Near the tail of a manipulator's boom, a welding cable rises from the floor and a control cable from a loop that hangs off the column's cable arm, and both enter the boom. This box covers the entry and houses a terminal block. Its datum is the box's centre on the boom's flat side wall, x along the boom and y up, in mm.

- Boom: hole with a rubber grommet, 78 across, at (60, 20); M6 threads at (±105, −38).
- Terminal block: M4 screws into the boom at (−92, 20) and (−28, 20).
- Cables enter from below, 49 out from the wall: an M25 gland at x = −60 and an M40 gland at x = 60. They hang with about 2 and 12 kg.
- A lid, 260 x 140, covers the front, 98 from the wall, and laps over both ends. Its screws are at (±105, ±55).
- Flux dust must stay out.
- 40 a year.

The lid closes the front and both ends, so the box needs only a back, a top and a bottom: a channel. Two inward lips, 22 mm wide, stiffen its front edges and give the lid's tapping screws something to bite.

The channel is 252 mm long, which leaves 2 mm at each end inside the lid. It is 140 mm high and 98 mm deep. Four bends in 2 mm DC01 make it, lips first, because the finished sides would get in the way of folding them.

The hanging cables pull with about 140 N, 49 mm from the wall, or 7 N m. The box bears on the wall from 4 mm above its lower edge, where the bend ends. The two M6 screws sit 28 mm above that line and would feel about 120 N each, even without the terminal block's screws.

An 80 mm hole clears the grommet's rim. The gland holes are 25.5 and 40.5 mm, in the bottom, so dust does not fall in past the cables.

As the lid is drawn, dust still gets in through the 2 mm gaps between channel and lid: each is an open slit in the top, about 98 mm long. The lid's designer is therefore asked to line, before the box is made, the inside of each lid end, from its rear edge into the bend, with self-adhesive foam, 3 mm thick, which the channel's edges squeeze to 2 mm. The channel's ends are deburred, so that they don't cut the foam as the lid slides on.

CAD program (CadQuery, mm):

```python
"""Tail box. A channel with two inward lips; the lid closes its front and its ends."""

import cadquery as cq

CLEAR = {3: 3.4, 4: 4.5, 5: 5.5, 6: 6.6, 8: 9, 10: 11, 12: 13.5, 16: 17.5, 20: 22}
TAPPING_HOLE = 3.3
TAIL_BOX = (260, 140, 98)
SHEET_T = 2
TAIL_BOX_HOLE = 80
TAIL_HOLE_UP = 20
TAIL_GLAND_X = 60
GLAND_D, WELDING_GLAND_D, GLAND_PLAY = 25, 40, 0.5
TAIL_BOX_SCREWS, TAIL_LIP, TAIL_TERMINALS = ((-105, -38), (105, -38)), 22, (30, 50, 60)


def grid(across, along):
    return [(sx * across / 2, sy * along / 2) for sx in (-1, 1) for sy in (-1, 1)]


def unit_screws(size, centre=(0, 0)):
    return [(centre[0], centre[1] + s * (size[1] / 2 + 7)) for s in (-1, 1)]


TERMINAL_SCREWS = [(y - TAIL_GLAND_X, TAIL_HOLE_UP) for _, y in unit_screws(TAIL_TERMINALS)]
TAIL_LID_SCREWS = grid(TAIL_BOX[0] - 50, TAIL_BOX[1] - 30)
TAIL_GLAND_HOLES = ((-TAIL_GLAND_X, GLAND_D), (TAIL_GLAND_X, WELDING_GLAND_D))

width, height, depth = TAIL_BOX
length = width - 4 * SHEET_T  # its deburred ends squeeze the lid's foam to 2 mm

# Sheet with bends of one thickness inside
inside = (
    cq.Workplane("XY", origin=(0, 0, SHEET_T))
    .box(length, height - 2 * SHEET_T, depth - 2 * SHEET_T, centered=(True, True, False))
    .edges("|X")
    .fillet(SHEET_T)
)
mouth = cq.Workplane("XY", origin=(0, 0, depth / 2)).box(
    length, height - 2 * TAIL_LIP, depth, centered=(True, True, False)
)
box = (
    cq.Workplane("XY")
    .box(length, height, depth, centered=(True, True, False))
    .edges("|X")
    .fillet(2 * SHEET_T)
    .cut(inside)
    .cut(mouth)
)

floor = cq.Workplane("XY")
lips = cq.Workplane("XY", origin=(0, 0, depth))
wall = cq.Workplane("XZ", origin=(0, -height / 2, depth / 2))

box = (
    box.copyWorkplane(floor)
    .pushPoints([(TAIL_GLAND_X, TAIL_HOLE_UP)])
    .circle(TAIL_BOX_HOLE / 2)
    .cutBlind(SHEET_T)
    .copyWorkplane(floor)
    .pushPoints(TAIL_BOX_SCREWS)
    .circle(CLEAR[6] / 2)
    .cutBlind(SHEET_T)
    .copyWorkplane(floor)
    .pushPoints(TERMINAL_SCREWS)
    .circle(CLEAR[4] / 2)
    .cutBlind(SHEET_T)
    .copyWorkplane(lips)
    .pushPoints(TAIL_LID_SCREWS)
    .circle(TAPPING_HOLE / 2)
    .cutBlind(-SHEET_T)
)
for x, size in TAIL_GLAND_HOLES:
    box = (
        box.copyWorkplane(wall)
        .pushPoints([(x, 0)])
        .circle((size + GLAND_PLAY) / 2)
        .cutBlind(-SHEET_T)
    )

result = box
```
